The stirrup that swings a prosthetic hand about its wrist needs a second bearing point above the gearbox, at the far end from its drive. A ball bearing, 12 mm outside and 3.5 mm wide, stands on the bending axis with its lower face 0.4 mm above the gearbox cover; the stirrup's upright, 17 mm wide, ends 0.3 mm above that cover, 19.5 to 24 mm from the axis, with two M2.5 threads 9 mm apart at 21.75 mm. The piece also holds a 2 mm magnet on the axis, over a fixed angle sensor inside the bearing, gives a flat top to a cable clip 5 × 8 mm, and swings ±55° under a rubber skin with some 50 N on the bearing; 100 a year.

Bearing seat and screw face must stay square to each other, or the stirrup binds. Both are milled in one piece of 7075.

The arm is a straight bar 5.3 mm thick. Its round end, 15.4 mm across, leaves 1.7 mm of wall round an 11.99 mm seat that presses on the bearing's outer ring. The seat is 3.6 mm deep. Beyond it a 10.6 mm relief keeps the arm off the inner ring, and a 2.05 mm hole on the axis takes the magnet, so the sensor reads the stirrup's true angle.

At the upright the bar steps down to a tab 2.5 mm thick. The M2.5 cap heads, 2.5 mm high, then end 0.3 mm below the top. That does not keep them off the skin: when the wrist bends far, the tab's end, the heads and the bar's corners at the step press it outward from inside. The model leaves the outer edges of tab, step and bar sharp; they must be rounded by 0.3 mm before the arm is made. Between step and bearing the top stays flat for the cable clip.

The underside is level with the upright's end, which keeps the 0.3 mm gap over the gearbox cover through the whole swing.

The model, in CadQuery:

```python
"""Upper arm. The bending axis stands at x = 87, y = 0; the top of the gearbox cover lies at z = 17.6."""

import cadquery as cq

CLEAR = {2: 2.2, 2.5: 2.7, 3: 3.2}
LEAD_IN = 0.3
FLEX_X = 87
UPPER_SEAT = 11.99
STIRRUP_TOP = 17.9
POST_FROM = 106.5
POST_TO = 111
ARM_BOLTS, ARM_TOP = [((POST_FROM + POST_TO) / 2, y) for y in (-4.5, 4.5)], 23.2
ARM_R = 7.7  # half the width of the arm

# the arm, round about the bending axis
arm = (
    cq.Workplane("XY", origin=(0, 0, STIRRUP_TOP))
    .moveTo(FLEX_X, ARM_R)
    .threePointArc((FLEX_X - ARM_R, 0), (FLEX_X, -ARM_R))
    .lineTo(POST_TO, -ARM_R)
    .lineTo(POST_TO, ARM_R)
    .close()
    .extrude(ARM_TOP - STIRRUP_TOP)
    .edges("|Z and >X")
    .fillet(2)
)

# the lowered end over the post
step = (
    cq.Workplane("XY", origin=(POST_FROM - 2, 0, STIRRUP_TOP + 2.5))
    .box(POST_TO - POST_FROM + 3, 18, 24 - STIRRUP_TOP - 2.5, centered=(False, True, False))
)
arm = arm.cut(step)

# the seat, with the chamfer at its mouth
arm = (
    arm.moveTo(FLEX_X, 0)
    .circle(UPPER_SEAT / 2)
    .cutBlind(3.6)
    .faces("<Z")
    .edges(cq.selectors.RadiusNthSelector(1))
    .chamfer(LEAD_IN)
)

bores = cq.Workplane("XY", origin=(FLEX_X, 0, STIRRUP_TOP)).circle(10.6 / 2).extrude(3.9)
magnet = cq.Workplane("XY", origin=(FLEX_X, 0, STIRRUP_TOP)).circle(2.05 / 2).extrude(6)
bolts = (
    cq.Workplane("XY", origin=(0, 0, STIRRUP_TOP))
    .pushPoints(ARM_BOLTS)
    .circle(CLEAR[2.5] / 2)
    .extrude(3)
)

result = arm.cut(bores).cut(magnet).cut(bolts)
```
